- The pumping chamber: acid inside, driving air outside. It must displace at least 167 mL in a 16 mm stroke.
- Datum: floor of the head's ring groove, 120 to 128 mm across and 3 mm deep. Above the groove is a 136 mm recess, 6 mm deep, round a 104.2 mm boss.
- Split clamp rings, 115 mm bore and 5 mm thick, hold both ends: one on the flange at 9 to 14 mm, one behind the closed end at 78 to 83 mm.
- The closed end sits in a plate's 132 mm recess, whose floor is at 90 mm, with a 125 × 2.5 mm O-ring between.
- Room: 145 mm bore outside; valve cases inside reach 46 mm from the axis.
- Travel ±8 mm in work, ±10 mm at the stops, 120 double strokes a minute, up to 100 °C.
- Air exceeds liquid by about 0.07 MPa; by 0.3 MPa if run dry.
- No rubber in the liquid. 400 a year.

One piece of PTFE, turned from billet, leaves no joint in the moving wall. At 142 mm outside and 104 mm inside, its mean area of 11,900 mm² moves 190 mL in 16 mm and clears the bore by 1.5 mm.

Seven folds share the travel. Each closes 1.4 mm at the stop, within its 2 mm outer gap. The walls are 2.1 mm: thicker ones would bend at higher stress, thinner ones would hold less pressure. Roots are fully round outside and R0.7 inside. Run dry, the walls see about 0.3 × 16.5² / (2 × 2.1²) = 9 MPa on top of the bending from travel. Together these can pass yield, so that state must stay rare.

The flange seals without rubber. Its tongue is 4.2 mm wide, pressed into the 4 mm groove, and bears on its tip, because the flange face stays 0.2 mm clear.

Necks 112 mm across take the split rings. The closed end is a solid crown, stepped from 130 to 125 mm for the O-ring.

The part in FreeCAD (millimetres):

```python
"""Bellows. Tongued flange, folds and closed crown in one piece; half rings lie in the necks at both ends.

Drawn at mid-stroke, closed end up. z starts at the pump's middle: the floor of the head's ring groove is at z = 15.
"""

import math

import FreeCAD as App
import Part
from FreeCAD import Vector

EDGE = 0.5
CHAMBER_END = 119
TRAVEL = 10
BELLOWS_D, BELLOWS_BORE, FOLDS, FOLD_WALL, CREST = 142, 104, 7, 2.1, 2.5  # in work the folds bear 0.7 bar, air less liquid
OUTER_GAP, INNER_GAP, INNER_R = 2, 2.9, 0.7  # outer roots are fully round
FLANGE_D, FLANGE_Z, BASE_Z, NECK_D, CROWN_D, CROWN_L, PLAY = 136, 18, 24, 112, 130, 7, 0.2
TONGUE_BORE, TONGUE_D, TONGUE_Z, FLANGE_PRESS = 120, 128, 15, 0.2  # the tongue is tight on both flanks and bears on its tip with 4.5 MPa
HALF_RING_T = 5
DISC_T = 11
CUSHION_D = 125
CUSHION_L = 2
BASE_TOP = BASE_Z + HALF_RING_T
DISC_Z = CHAMBER_END - TRAVEL - DISC_T
TIP_Z = DISC_Z - HALF_RING_T
FOLD_W = 2 * FOLD_WALL + INNER_GAP
FOLD_PITCH = FOLD_W + OUTER_GAP
FOLD_ZS = [(BASE_TOP + TIP_Z - FOLD_W) / 2 + (k - (FOLDS - 1) / 2) * FOLD_PITCH for k in range(FOLDS)]
NECKS = [(BASE_Z, FOLD_ZS[0]), (FOLD_ZS[-1] + FOLD_W, DISC_Z)]


def root(x, z0, z1, r, side):
    """The two corner arcs of a groove's root at radius x, from z0 to z1; side is 1 if it opens outwards, -1 if inwards."""
    up = 1 if z1 > z0 else -1
    q = r * (1 - math.sqrt(0.5))
    return [
        [(x + side * r, z0), (x + side * q, z0 + up * q), (x, z0 + up * r)],
        [(x, z1 - up * r), (x + side * q, z1 - up * q), (x + side * r, z1)],
    ]


tongue, face, top = (TONGUE_D + FLANGE_PRESS, TONGUE_BORE - FLANGE_PRESS), FLANGE_Z + PLAY, DISC_Z + CROWN_L
tongue_out, tongue_in = tongue[0] / 2, tongue[1] / 2
flange_r, fold_r, bore_r = (FLANGE_D - PLAY) / 2, BELLOWS_D / 2, BELLOWS_BORE / 2

# Half section as (radius, z): single points are corners, three points are an arc
outline = [
    [(tongue_in + EDGE, TONGUE_Z)],
    [(tongue_out - EDGE, TONGUE_Z)],
    [(tongue_out, TONGUE_Z + EDGE)],
    [(tongue_out, face)],
    [(flange_r - EDGE, face)],
    [(flange_r, face + EDGE)],
    [(flange_r, BASE_Z)],
]

# Up the outside: neck, folds, neck
outline += root(NECK_D / 2, *NECKS[0], OUTER_GAP / 2, 1)
for z in FOLD_ZS:
    outline += [[(fold_r, z)], [(fold_r, z + FOLD_W)]]
    if z != FOLD_ZS[-1]:
        x, z0, r = bore_r + CREST, z + FOLD_W, OUTER_GAP / 2
        outline.append([(x + r, z0), (x, z0 + r), (x + r, z0 + OUTER_GAP)])
outline += root(NECK_D / 2, *NECKS[1], OUTER_GAP / 2, 1)

# Crown
outline += [
    [(CROWN_D / 2, DISC_Z)],
    [(CROWN_D / 2, top - CUSHION_L)],
    [(CUSHION_D / 2, top - CUSHION_L)],
    [(CUSHION_D / 2, top)],
    [(0, top)],
    [(0, TIP_Z)],
    [(bore_r, TIP_Z)],
]

# Down the inside
for z in reversed(FOLD_ZS):
    z0, z1 = z + FOLD_WALL + INNER_GAP, z + FOLD_WALL
    outline.append([(bore_r, z0)])
    outline += root(fold_r - CREST, z0, z1, INNER_R, -1)
    outline.append([(bore_r, z1)])
outline += [[(bore_r, face)], [(tongue_in, face)], [(tongue_in, TONGUE_Z + EDGE)]]

edges = []
for item, following in zip(outline, outline[1:] + outline[:1]):
    points = [Vector(x, 0, z) for x, z in item]
    if len(points) == 3:
        edges.append(Part.Arc(*points).toShape())
    x, z = following[0]
    edges.append(Part.LineSegment(points[-1], Vector(x, 0, z)).toShape())

section = Part.Face(Part.Wire(edges))
result = section.revolve(Vector(0, 0, 0), Vector(0, 0, 1), 360)
Part.show(result)
```
